Please design the insulating wall of a 12 kV vacuum interrupter. It keeps the vacuum for the breaker's life and separates the two ends, which must stand 75 kV impulse with the contacts open.

Heights are from the lower seam. A steel cap closes each end, at 0 and 150 mm; its rim is 1 mm thick, 84 mm across outside, and meets the wall edge-on.

A copper shield hangs inside, between 37 and 121 mm, and must touch neither cap. It comes in from below. Its upper part is 71.2 mm across; from 72.2 mm down to 66.2 mm it widens to 75.2 mm, with a slope of 1 in 3. It should be held there, and only there.

Outside come 2.5 mm of silicone and at least 13 mm of epoxy, in a pole 120 mm across. Air pressure acts from outside. Three go into each breaker, 6,000 a year.

Alumina insulates, holds a vacuum and can be brazed once its seams are metallised. The tube is pressed isostatically and fired; both ends and the shield's seat are then ground.

Silicone and epoxy leave 120 − 2 × 15.5 = 89 mm, so the tube is 88 mm outside. With a 78 mm bore, its 5 mm wall puts each cap's rim in the middle, with 2 mm of ceramic on either side for the braze. Air pressure gives only about 0.1 × 44 / 5 = 0.9 MPa.

A rib 8 mm high at mid-length carries the shield. Its 72 mm bore clears the copper by 0.4 mm all round. Below it, a cone of 1 in 3 widens to the bore and takes the shield's step. The shield therefore bears on one face only, and the soft copper can give as the joint cools. This place leaves about 66 mm of bare ceramic below the seat and 71 mm above the rib, so neither half is much weaker than the other.

The part in CadQuery (millimetres):

```python
"""Ceramic envelope."""

import cadquery as cq

BOTH = (-1, 1)
CERAMIC_D = 88
CERAMIC_BORE = 78
CERAMIC_L = 150
SHIELD_D = 72
SHIELD_RIB = 8
SHIELD_CONE = 3

outer, inner, rib = CERAMIC_D / 2, CERAMIC_BORE / 2, SHIELD_D / 2
low, high = ((CERAMIC_L + s * SHIELD_RIB) / 2 for s in BOTH)

# Half the section of a turned piece, corners (radius, height).
section = [
    (inner, 0),
    (outer, 0),
    (outer, CERAMIC_L),
    (inner, CERAMIC_L),
    (inner, high + 2),
    (rib, high),
    (rib, low),
    (inner, low - SHIELD_CONE * (inner - rib)),
]

result = cq.Workplane("XZ").polyline(section).close().revolve(360, (0, 0, 0), (0, 1, 0))
```
